This part closes a servo head's bearing housing, clamps the bearings with 50 kN and passes an end stop's 680 N m into the housing. Measure from the shaft axis and the housing's front face, 114 mm across. The bore is 75 mm; the bearing ring in it, 70 mm inside, ends 15.5 mm behind the face. At 47 mm radius the face has six M6 threads, from 30° on, and 8 mm dowel holes at 60° and 240°. The shaft is 40 mm, its seal 40 x 52 x 7. On the shaft a bearing nut, 65 mm across, turns from 1 to 11 mm behind the face, and behind it the rollers, up to 69.9 mm across. The stop, at 0°, is a wedge opening 15° a side, 16 mm wide at radius 49, reaching 78.5; its underside lies 8 mm before the face, with M8 screws at 58 and 73. It is struck with 12 kN. A dial lies at 10.5 mm, on M4 screws at radius 72: 60°, 180°, 300°. The surrounding opening is 162 mm. Yearly need: 300.

Clamping and stopping both want solid steel, and the shape is round, so it is turned from C45 and then drilled and milled.

A spigot of 74.94 mm reaches 15.5 mm into the bore and presses on the bearing ring. The 160 mm flange stays 0.5 mm clear of the housing, so all the screw force goes into the bearings. On the spigot's chamfered end, 426 mm², 50 kN gives 117 MPa.

The stop sits in a pocket 2.5 mm deep with 0.1 mm of play, so the pocket's wall takes the blow and the M8 screws only hold the stop down. About 27 × 2.5 mm of wall carries 12 kN: some 180 MPa. Two pressed dowels pass the torque on, 680 / (2 × 0.047) = 7.2 kN each. The blow also pushes the cap sideways with 12 kN, and the dowels have less play than the spigot: 6 kN more on each, at 45° to the 7.2 in the worst case, makes 12.2 kN on one. That is 243 MPa of shear in a hardened 8 mm pin and 153 MPa on the flange's 10 mm, and both hold. The M6 heads are sunk, which lets the dial lie flat. The seal has a 52 mm seat, 7.5 mm deep, open to the front.

The part in build123d (millimetres):

```python
"""Bearing cap. z runs forward from the housing's front face. Its flange stays clear of that face, so that its screws clamp the cups, the bearings' outer rings"""

import math
from build123d import *

CLEAR = {3: 3.4, 4: 4.5, 5: 5.5, 6: 6.6, 8: 9, 10: 11, 12: 13.5}
CAP_HEAD = {3: (5.5, 2.5), 4: (7, 3), 5: (8.5, 4), 6: (10, 5), 8: (13, 6), 10: (16, 8), 12: (18, 10)}
DOWEL_TIGHT = 7.97
DIAL_SCREW_R = 72
NOSE_Y = -120
CAP_D = 160
CAP_T = 10.5
CAP_GAP = 0.5
CAP_BOLT_R = 47
BEARING_Y = -109
BEARING_D = 75
CUP_INSET, CUP_LIP_D = 4.5, 70.6  # a cup is that much narrower than its bearing; the bore of the faces that clamp the cups
STOP_SCREWS, STOP_R, DOG_W, SHAFT_TRAVEL = (58, 73), (49, 83), 10, 330
STOP_SINK = 2.5
UP = (0, 0, 1)
HUNG = (Align.CENTER, Align.CENTER, Align.MAX)


def polar(r, degrees):
    return r * math.cos(math.radians(degrees)), r * math.sin(math.radians(degrees))


def circle_of(r, count, start=0):
    return [polar(r, start + k * 360 / count) for k in range(count)]


def facing(way, *points):
    """A place at each point whose z looks that way."""
    return [Plane(point, z_dir=way).location for point in points]


def level(z, points, way=UP):
    return facing(way, *[(x, y, z) for x, y in points])


def outline(points, radius=0):
    """A flat polygon with rounded corners."""
    with BuildSketch() as sketch:
        clockwise = sum(a[0] * b[1] - a[1] * b[0] for a, b in zip(points, [*points[1:], points[0]])) < 0
        Polygon(*(points[::-1] if clockwise else points), align=None)
        if radius:
            fillet(sketch.vertices(), radius)
    return sketch.sketch


def turned(*profile, at=Location(), mode=Mode.ADD):
    """Revolves a profile of (diameter, z) about the z of a place."""
    revolve(at * (Plane.XZ * outline([(d / 2, z) for d, z in profile])), Axis(at), mode=mode)


def holes(d, depth, places):
    with Locations(*places):
        Cylinder(d / 2, depth, align=HUNG, mode=Mode.SUBTRACT)


def counterbored(m, depth, places):
    """Clearance holes that sink a cap screw's head flush."""
    holes(CLEAR[m], depth, places)
    holes(CAP_HEAD[m][0] + 1, m, places)


def stop_outline(play=0, beyond=0):
    """The stop's flanks lie flat on those of the dog, the shaft's arm that strikes it, at both ends of the travel."""
    half = math.radians(180 - SHAFT_TRAVEL / 2)
    flank = [(r, r * math.tan(half) + (play - DOG_W / 2) / math.cos(half)) for r in (STOP_R[0] - play, STOP_R[1] + beyond)]
    return outline(flank + [(x, -y) for x, y in flank[::-1]], 3.2 + play)


def cap_dowels():
    """They pass the shaft stop's torque on to the housing."""
    return circle_of(CAP_BOLT_R, 2, 60)


reach, spigot = NOSE_Y - BEARING_Y - CUP_INSET, BEARING_D - 0.06
with BuildPart() as cap:
    turned((CUP_LIP_D, reach), (spigot - 0.6, reach), (spigot, reach + 0.5), (spigot, CAP_GAP), (CAP_D, CAP_GAP), (CAP_D, CAP_T - 0.5), (CAP_D - 1, CAP_T), (53, CAP_T), (52, CAP_T - 1), (52, CAP_T - 7.5),
           (46, CAP_T - 7.5), (46, 0), (CUP_LIP_D, 0))
    counterbored(6, CAP_T, level(CAP_T, circle_of(CAP_BOLT_R, 6, 30)))
    holes(4, CAP_T, level(CAP_T, circle_of(DIAL_SCREW_R, 3, 60)))
    holes(8, CAP_T, level(CAP_T, [(r, 0) for r in STOP_SCREWS]))
    holes(DOWEL_TIGHT, CAP_T, level(CAP_T, cap_dowels()))
    extrude(Pos(0, 0, CAP_T) * stop_outline(0.1, 6), -STOP_SINK, mode=Mode.SUBTRACT)

result = cap.part
```
